A robot's camera mast, a 45 mm wide box section 20 mm deep, is gripped at its lower end between two feet, one in front and one behind. Design that foot, one piece for both places. Datum: the line where the mast's face meets the deck. Two M5 bolts go right through the mast, 21 mm above the deck and 21 mm apart. Two M5 screws go down into fixed nuts under the deck, 25 mm out from the mast's face and also 21 mm apart. Students steady the robot by its mast; at the moment it tips, one foot is pulled up with about 1,100 N. Deck space is wanted for other things, so stay within 45 mm of the mast. It is in plain view, indoors. We need 40 a year.

An angle with one bend does this job, and being symmetrical it fits front and back. I cut it from 5052 and powder-coat it. It is as wide as the mast, 45 mm, reaches 36 mm over the deck and stands 43 mm up the mast, with four 5.5 mm holes.

The pull sets the thickness. The leg on the deck bends between the screws and the upright, 23 mm apart. With both ends held flat, the moment is 1,100 x 23 / 2 = 12,650 N mm. In 4 mm sheet that gives 105 MPa over the full width and 140 MPa across the two screw holes, against about 190 at yield. In 3 mm sheet it would be about 250 MPa across the holes, beyond yield.

The inside bend radius is 5 mm, and the screw heads still sit on flat metal.

The model, in FreeCAD:

```python
"""Mast foot."""

import math

import FreeCAD as App
import Part
from FreeCAD import Vector

CLEAR = {3: 3.4, 4: 4.5, 5: 5.5, 6: 6.6, 8: 9}  # clearance holes
MAST_W = 45
FOOT_T, FOOT_R, FOOT_H, FOOT_L, FOOT_BOLT_Z, FOOT_BOLT_Y, FOOT_BOLT_PITCH = 4, 5, 43, 36, 21, 25, 21
SIDES = (-1, 1)


def folded(length, height, t, r):
    """Section of a folded sheet: the outer faces run along y and z, r is the inside radius."""
    x = -MAST_W / 2
    R = r + t
    c = math.sqrt(0.5)
    p = [
        Vector(x, -length, 0),
        Vector(x, -R, 0),
        Vector(x, 0, R),
        Vector(x, 0, height),
        Vector(x, -t, height),
        Vector(x, -t, R),
        Vector(x, -R, t),
        Vector(x, -length, t),
    ]
    outside = Vector(x, -R + R * c, R - R * c)
    inside = Vector(x, -R + r * c, R - r * c)
    edges = [
        Part.LineSegment(p[0], p[1]).toShape(),
        Part.Arc(p[1], outside, p[2]).toShape(),
        Part.LineSegment(p[2], p[3]).toShape(),
        Part.LineSegment(p[3], p[4]).toShape(),
        Part.LineSegment(p[4], p[5]).toShape(),
        Part.Arc(p[5], inside, p[6]).toShape(),
        Part.LineSegment(p[6], p[7]).toShape(),
        Part.LineSegment(p[7], p[0]).toShape(),
    ]
    return Part.Face(Part.Wire(edges))


foot = folded(FOOT_L, FOOT_H, FOOT_T, FOOT_R).extrude(Vector(MAST_W, 0, 0))
for s in SIDES:
    x = s * FOOT_BOLT_PITCH / 2
    foot = foot.cut(Part.makeCylinder(CLEAR[5] / 2, 3 * FOOT_T, Vector(x, -FOOT_BOLT_Y, -FOOT_T), Vector(0, 0, 1)))
    foot = foot.cut(Part.makeCylinder(CLEAR[5] / 2, 3 * FOOT_T, Vector(x, FOOT_T, FOOT_BOLT_Z), Vector(0, -1, 0)))

result = foot
Part.show(result)
```
